A small tricopter has a 15 x 25 mm crossbar with a boom of the same section butting against its rear face, and this part ties the two together on their upper side, with a similar one below. Measured from the crossbar's centre, with y forward, M3 frame screws pass through at (±58, 0), (±17, 0), (0, -26) and (0, -176), M3 screws for an electronics deck at (±14, -115) and (±14, -173), and two 4 mm battery leads, one lying on the other, must be tied down at (-13.1, -150). The tail rotor can push 5 N sideways 411 mm behind the crossbar, the front propellers sweep to within 118 mm of the centre line, and one part is needed for dry-weather flying.

The sideways push makes 5 x 411 = 2.1 N m in the plate's own plane, which tries to swing the boom out of square. A wide head answers that: the outer screws are 116 apart, so each takes about 18 N at most. I rout a T from 3 mm plywood, which is light, stiff in its plane and soft enough to spread the screws' pressure on thin tube.

The head is 140 wide, well inside the propellers' sweep, and flush with the crossbar's front. The stem is 40 wide, which leaves 4.3 mm of wood outside the deck screws' holes. Arcs of 66 mm radius join head and stem, so there is no notch where a crack could start. All screw holes are 3.4. Two 3 mm holes, 5 apart, straddle the battery leads for a cable tie.

CAD program (CadQuery, mm):

```python
"""Top plate."""

from math import sqrt
import cadquery as cq

SIDES = (-1, 1)
M3_CLEAR = 3.4
TUBE_W = 15
BAR_SCREWS = [(x, 0) for x in (-58, -17, 17, 58)]
BOOM_SCREWS = [(0, -26), (0, -176)]
FRAME_SCREWS = BAR_SCREWS + BOOM_SCREWS
PLY = 3
PLATE_W = 140
PLATE_END = -183
STEM_W = 40
THROAT_R = 66
PLATE_CORNER = 3
DECK_Y = -144
STANDOFFS = [(sx * 14, sy * 29) for sx in SIDES for sy in SIDES]  # about the deck's centre
SPLICE = (8, 20)  # the solder joint in each battery lead, ahead of the cable tie: across, long
HOLDER_WALL = 1.6  # plastic that keeps these joints off the boom, and so sets the leads' distance from it
BATTERY_LEAD = 4
LEAD_X = -(TUBE_W / 2 + HOLDER_WALL + SPLICE[0] / 2)
TIE = (2.5, 1)  # cable ties: wide, thick
TIE_Y = -150
TIE_HOLE = 3
TIE_HOLES = [(LEAD_X + s * (BATTERY_LEAD + TIE[1]) / 2, TIE_Y) for s in SIDES]


def t_plate():
    reach = (PLATE_W - STEM_W) / 2
    throat_end = -TUBE_W / 2 - sqrt(THROAT_R**2 - (THROAT_R - reach) ** 2)
    return (
        cq.Workplane("XY")
        .moveTo(0, PLATE_END)
        .lineTo(STEM_W / 2, PLATE_END)
        .lineTo(STEM_W / 2, throat_end)
        .tangentArcPoint((PLATE_W / 2, -TUBE_W / 2), relative=False)
        .lineTo(PLATE_W / 2, TUBE_W / 2)
        .lineTo(0, TUBE_W / 2)
        .close()
        .extrude(PLY)
        .mirror("YZ", union=True)
        .edges("|Z and (>X or <X or <Y)")
        .fillet(PLATE_CORNER)
    )


plate = (
    t_plate()
    .faces(">Z")
    .workplane(origin=(0, 0, 0))
    .pushPoints(FRAME_SCREWS + [(x, DECK_Y + y) for x, y in STANDOFFS])
    .hole(M3_CLEAR)
    .faces(">Z")
    .workplane(origin=(0, 0, 0))
    .pushPoints(TIE_HOLES)
    .hole(TIE_HOLE)
)

result = plate
```
